The head of a ball launcher rolls 90° each way about the pipe that feeds it. One part should be both its bearing and its driven gear.

Distances are forward from the tilt axis, along the pipe.
- Pipe: glass-filled nylon journal, 51.2 mm across at 28.4, tapering to 50.5 at 66. Greased at assembly, never again.
- Drive: a pinion with 30 teeth of module 1, face 31 to 38, centre distance 45 mm. At stall the gear sees 3.6 N m.
- Rear thrust face at 30.9.
- Head: two half shells close round the part from 42 forward, on a bore that tapers from 56.5 mm at 42 to 56.0 at 66. Each has a dog 8 mm wide, from 63 to 66, to take the torque.

Balls pass inside the pipe, so there's no room inward. We build 10,000 robots a year, with one each.

A centre distance of 45 mm with a 30-tooth pinion fixes 60 teeth. The tooth ring is 7 mm wide, like the pinion's face.

Acetal slides well on greased nylon and makes good small gears, so ring and bearing can be one injection moulding. The teeth lie in one mould half and the bore on the core.

The sleeve runs from 31 to 65.8. Nearly 35 mm of length on a 51 mm bore keeps the head from rocking. The bore follows the journal's taper with 0.3 mm of play on the diameter at the front and 0.36 at the rear; the same taper lets the core draw out. About 2.6 mm of wall is left inside the head's bore, whose taper the outside of the sleeve follows.

Torque leaves through two slots in the front end, 3 mm deep and 0.16 mm wider than the dogs. At stall each dog bears 3.6 / 2 / 0.027 = 67 N. A small lead-in at the rear helps the gear onto the pipe.

The part in CadQuery (millimetres):

```python
"""Roll gear. Ring gear and plain bearing of the head. The origin is on the tilt axis, and forward is -y."""

import math
import cadquery as cq

DEEP_DRAFT = 0.6
MODULE, BACKLASH, GEAR_W = 1, 0.15, 7
ROLL_TEETH = 60
PINION = 30
SERVO_OFFSET = 10
THRUST_D = 28.4
THRUST_T = 2.6
JOURNAL_END = 66
JOURNAL_D0 = 51.2
JOURNAL_D1 = 50.5
JOURNAL_PLAY = 0.3
SLEEVE_D = 56.6
ROLL_SERVO_U = math.sqrt((MODULE * (ROLL_TEETH + PINION) / 2) ** 2 - SERVO_OFFSET**2)


def slope(degrees):
    return math.tan(math.radians(degrees))


def polar(r, degrees):
    return r * math.cos(math.radians(degrees)), r * math.sin(math.radians(degrees))


def turned(corners):
    """The profile (radius, place along the axis) revolved about "y" with places measured forward."""
    return cq.Workplane("XY").polyline([(r, -place) for r, place in corners]).close().revolve(360, (0, 0), (0, 1))


def gear_outline(plane, teeth, first):
    """Involute teeth, 20 degrees, the first one centred at an angle."""
    pitch = MODULE * teeth / 2
    base, root, tip = pitch * math.cos(math.radians(20)), pitch - 1.25 * MODULE, pitch + MODULE

    def involute(r):
        a = math.acos(min(base / r, 1))
        return math.degrees(math.tan(a) - a)

    def half(r):
        return math.degrees((math.pi * MODULE - BACKLASH) / 4 / pitch) + involute(pitch) - involute(r)

    def spot(r, side, k):
        return polar(r, first + k * 360 / teeth + side * half(r))

    wire = plane.moveTo(*spot(root, -1, 0))
    for k in range(teeth):
        if k:
            wire = wire.lineTo(*spot(root, -1, k))
        wire = (
            wire.threePointArc(spot(pitch, -1, k), spot(tip, -1, k))
            .lineTo(*spot(tip, 1, k))
            .threePointArc(spot(pitch, 1, k), spot(root, 1, k))
        )
    return wire.close()


ROLL_MESH = math.degrees(math.atan2(ROLL_SERVO_U, -SERVO_OFFSET))


def sleeve_dog(side, play):
    """A dog of one of the head's half shells; with play, its slot in the end of the sleeve."""
    inner, outer = JOURNAL_D1 / 2 + 0.8 - 20 * play, SLEEVE_D / 2 + 1
    return (
        cq.Workplane("XY")
        .box(outer - inner, 3 + 2 * play, 2 * (4 + play), centered=(True, False, True))
        .translate((side * (inner + outer) / 2, -JOURNAL_END, 0))
    )


start, end = THRUST_D + THRUST_T, JOURNAL_END - 0.2
sleeve_r = (SLEEVE_D - 0.6) / 2
sleeve = turned([(0, start), (sleeve_r + (end - start) * slope(DEEP_DRAFT), start), (sleeve_r, end), (0, end)])
bore = turned([
    (0, start),
    ((JOURNAL_D0 + JOURNAL_PLAY) / 2 + 0.5, start),
    ((JOURNAL_D0 + JOURNAL_PLAY) / 2, start + 0.8),
    ((JOURNAL_D1 + JOURNAL_PLAY) / 2, end),
    (0, end),
])

gear = (
    gear_outline(cq.Workplane("XZ", origin=(0, -start, 0)), ROLL_TEETH, ROLL_MESH)
    .extrude(GEAR_W)
    .union(sleeve)
    .cut(sleeve_dog(-1, 0.08))
    .cut(sleeve_dog(1, 0.08))
    .cut(bore)
)

result = gear
```
